If a fault strikes in this switchgear cell, 20 kA flows for 1 s from the equipment rails to the station's earth. Design the conductor between them. The path may not depend on the frame's riveted joints.

Heights are from the floor, x from the cell's left side, y from its front. Three rails cross the cell at heights 450, 1,170 and 1,570. Each offers a flat face, 38 mm high, at y 913.5, with an M10 stud pointing forward at x 58. The station's M10 earth lug is to sit at height 270 and the cable sheath's at 330, both fitted from the front.

Side rails reach in to x 17, and the switch's bolts with their washers begin at x 88; stay between them.

Zinc on or near the conductor must not melt. The room is unheated. Cost counts for more than size or weight here. We build 600 cells a year.

One straight bar over all three rails gives the current a bolted path down to the lug. It is flat S235 steel, 40 x 10 mm, sawn to 1,340 mm, drilled and zinc plated against rust. Stock section needs no other shaping.

The holes decide the section. Beside an 11 mm hole for M10 there remain (40 - 11) x 10 = 290 mm². At 20 kA that is 20,000 / 290 = 69 A/mm². Over 1 s I estimate a rise to roughly 300 °C, below zinc's melting point of about 420 °C. Copper would need less section but costs several times as much per kilogram, and there is room for steel.

Five holes lie on the bar's middle line: three for the rail studs, two for the lugs. The bar runs 20 mm past the first and last. Centred on the studs, it spans x 38 to 78, clear of the side rails and the switch's bolts.

CAD program (build123d, mm):

```python
"""Earth bar. z is the height from the floor; x = 0 lies at the cell's x 58, and y = 0 on the rails' faces at its y 913.5."""

from build123d import *

M10_HOLE = 11
BACK = (0, 1, 0)
RAIL_Z = (450, 1170, 1570)
EARTH_W = 40
EARTH_T = 10
EARTH_END = 20
EARTH_Z, SHEATH_Z = 270, 330  # bolt M10 for the station's earth lug, and a hole for the cable sheath's
EARTH_HOLES = (EARTH_Z, SHEATH_Z, *RAIL_Z)
EARTH_SPAN = (EARTH_Z - EARTH_END, RAIL_Z[-1] + EARTH_END)


def facing(axis, points):
    return [Plane(p, z_dir=axis).location for p in points]


def block(xs, ys, zs, mode=Mode.ADD):
    with Locations((min(xs), min(ys), min(zs))):
        Box(*[abs(b - a) for a, b in (xs, ys, zs)], align=Align.MIN, mode=mode)


with BuildPart() as bar:
    block((-EARTH_W / 2, EARTH_W / 2), (-EARTH_T, 0), EARTH_SPAN)
    with Locations(*facing(BACK, [(0, 0, z) for z in EARTH_HOLES])):
        Hole(M10_HOLE / 2)

result = bar.part
```
